The beam of a carton clamp is a pair of aluminium channels, 1000 mm long, each 80 mm high and 35 mm deep with 5 mm walls. They stand side by side with their flanges pointing outward, and the inner faces of their webs are 160 mm apart. Other pieces tie them together further in, but only along the top or the bottom. Their ends are free, and we need a part that ties them together there.

A guide rod crosses under both channels 20 mm from each end, 78 mm below the beam's mid-height. At every grip it pulls sideways with 0.6 kN, which tries to roll the channels over.

The part is welded on. The clamp hangs on a robot, so each gram counts as payload. Keep within the channels' height, and within 20 mm beyond their ends. Two per clamp; 1600 a year.

A flat plate across the ends is a light tie, because the rolling load lies in its own plane, where it is stiff. It is laser-cut from 5 mm 6061-T6, as thick as the channels' webs and of an alloy that welds to them. Tumbling breaks the edges.

The sideways pull makes 0.6 kN × 78 mm = 47 Nm. Even if one plate took all of it, a section of 5 × 76 mm would see only about 10 MPa, so weld heat that softens the alloy does no harm.

Its width of 180 mm covers both webs and passes each by 5 mm, which leaves a corner for a fillet weld. Its height of 76 mm is 4 mm less than the channels', so there is a 2 mm ledge above and below for the weld, and no bead stands above the beam. The corners are rounded by 3 mm.

The model, in CadQuery:

```python
"""Beam end."""

import cadquery as cq

CHANNEL = (80, 35, 5)
HALF = 115


def plate(long, wide, thick, r):
    """A flat piece with round corners."""
    return cq.Workplane("XY").rect(long, wide).extrude(thick).edges("|Z").fillet(r)


result = plate(2 * (HALF - CHANNEL[1]) + 20, CHANNEL[0] - 4, CHANNEL[2], 3)
```
